This deck carries equipment along the port side of a subsea launcher's welded steel frame. Datum: x outboard from the middle, y aft from the tether, in mm.

- Inboard limit x 650; length y −1,650 to 2,330.
- Bearers 100 wide, x 650 to 1,180, at y −1,200, −100 and 950.
- Fairing outside, 4 thick: corners (720, −2,340), (1,300, −1,360) radius 700, (1,300, 1,020) radius 1,500, (850, 2,860). Posts stand here, the aft ones tied to the roof.
- Feet bolted from below: pump, 130 kg, M12 at x 840/1,080, y −900/−400; compensator, M12 at 880 ± 70, −1,380 ± 70; valve pack, M10 at (810, 1,140), (990, 1,300); small compensator, M8 at (790, 2,140), (790, 2,260).
- Housing, 120 kg, held from above: M10 at 950 ± 168, 430 ± 170.
- A flooded guard tube ends below (1,000, 1,950) and must vent.
- One a year.

About 320 kg of equipment stands on this deck, and its outer edge follows a curved fairing. One laser-cut plate gives edge and openings in a single cut. It is S355, so that it welds to the steel bearers. The laser cuts the clearance holes too, and marks the housing's four holes, which are then drilled 8.5 mm and tapped M10; for one deck a year a drilling jig would not pay.

The plate is 12 mm thick. That gives the housing's M10 bolts a full thread, since they come from above; the other feet get clearance holes for bolts from below.

The edge runs 8 mm inside the fairing's outside, which leaves 4 mm to its 4 mm skin. Two windows take out weight: one of 200 × 700 mm aft, and one of 200 × 240 mm under the housing, between its bolts.

A 20 mm hole over the guard tube's end lets it flood and be rinsed. Aft of the last bearer the plate runs on for 1,330 mm, where the fairing's posts help to hold it.

The part in CadQuery (millimetres):

```python
"""Port deck."""

import cadquery as cq

UP = (0, 0, 1)
PORT = (1, 0, 0)
STARBOARD = (-1, 0, 0)
AFT = (0, 1, 0)
SIDES = (1, -1)  # port, starboard


def corners(x, y):
    return [(i * x, j * y) for i in SIDES for j in SIDES]


CLEARANCE = {8: 9, 10: 11, 12: 13.5}  # ISO 273 medium
SADDLE_BOLT_X = 168
SADDLE_Y = 170
L_HALF, NOSE_Y, STERN_Y = 1300, -2340, 2860
PLAN = [(720, NOSE_Y, 370), (L_HALF, -1360, 700), (L_HALF, 1020, 1500), (850, STERN_Y, 0)]  # the port side's corners and their radii
BEAM = (100, 150, 10)
TRUSS_X = 600
L_DECK_T = 12
NOSE_DECK_Y = -1650
SIDE_DECK_Y = 2330
SIDE_DECK_WINDOWS = [(820, 1750, 200, 700), (950, 430, 200, 240)]
WINDOW_RADIUS = 30
DECK_INSET = 8
GUARD_END = (1000, 1950)
GUARD_FLOOD_D = 20  # the guards are flooded and rinsed through the decks
FEET = {"Pump unit": (12, corners(250, 120)), "Valve pack": (10, [(-90, -80), (90, 80)]),
        "Compensator": (8, [(0, -60), (0, 60)]), "Large compensator": (12, corners(70, 70))}
SIDE_UNITS = [("Pump unit", (960, -650), AFT), ("Valve pack", (900, 1220), PORT),
              ("Large compensator", (880, -1380), PORT), ("Compensator", (790, 2200), STARBOARD)]
SIDE_HOUSING = (950, 430)

TAPER = (PLAN[2][0] - PLAN[3][0]) / (PLAN[3][1] - PLAN[2][1])
PLAN_RUN_OUT = (PLAN[3][0] - 200 * TAPER, STERN_Y + 200)
OUTBOARD_X = TRUSS_X + BEAM[0] / 2

# The port half of the fairing in plan, run on past the stern and the middle.
deck = (
    cq.Workplane("XY")
    .polyline([(-100, NOSE_Y), *[p[:2] for p in PLAN[:3]], PLAN_RUN_OUT, (-100, PLAN_RUN_OUT[1])])
    .close()
    .offset2D(-DECK_INSET, "intersection")
    .extrude(-L_DECK_T)
)
for x, y, radius in PLAN[:3]:
    corner = cq.selectors.NearestToPointSelector((x, y, -L_DECK_T / 2))
    deck = deck.edges(corner).fillet(radius - DECK_INSET)

# The port part of a deck that follows the fairing's plan.
deck = deck.intersect(
    cq.Workplane("XY", origin=(OUTBOARD_X, NOSE_DECK_Y, -L_DECK_T))
    .box(L_HALF, SIDE_DECK_Y - NOSE_DECK_Y, L_DECK_T, centered=False)
)
for u, v, wide, high in SIDE_DECK_WINDOWS:
    deck = deck.cut(
        cq.Workplane("XY", origin=(u, v, 0))
        .rect(wide, high)
        .extrude(-L_DECK_T)
        .edges("|Z")
        .fillet(WINDOW_RADIUS)
    )
deck = deck.copyWorkplane(cq.Workplane("XY")).pushPoints([GUARD_END]).hole(GUARD_FLOOD_D)

# Bolt holes for units that stand on a launcher deck or hang from it.
for name, (x, y), right in SIDE_UNITS:
    thread, feet = FEET[name]
    place = cq.Workplane(cq.Plane(origin=(x, y, 0), xDir=right, normal=UP))
    deck = deck.copyWorkplane(place).pushPoints(feet).hole(CLEARANCE[thread])

deck = (
    deck.copyWorkplane(cq.Workplane("XY", origin=(*SIDE_HOUSING, 0)))
    .pushPoints(corners(SADDLE_BOLT_X, SADDLE_Y))
    .hole(10)
)

result = deck
```
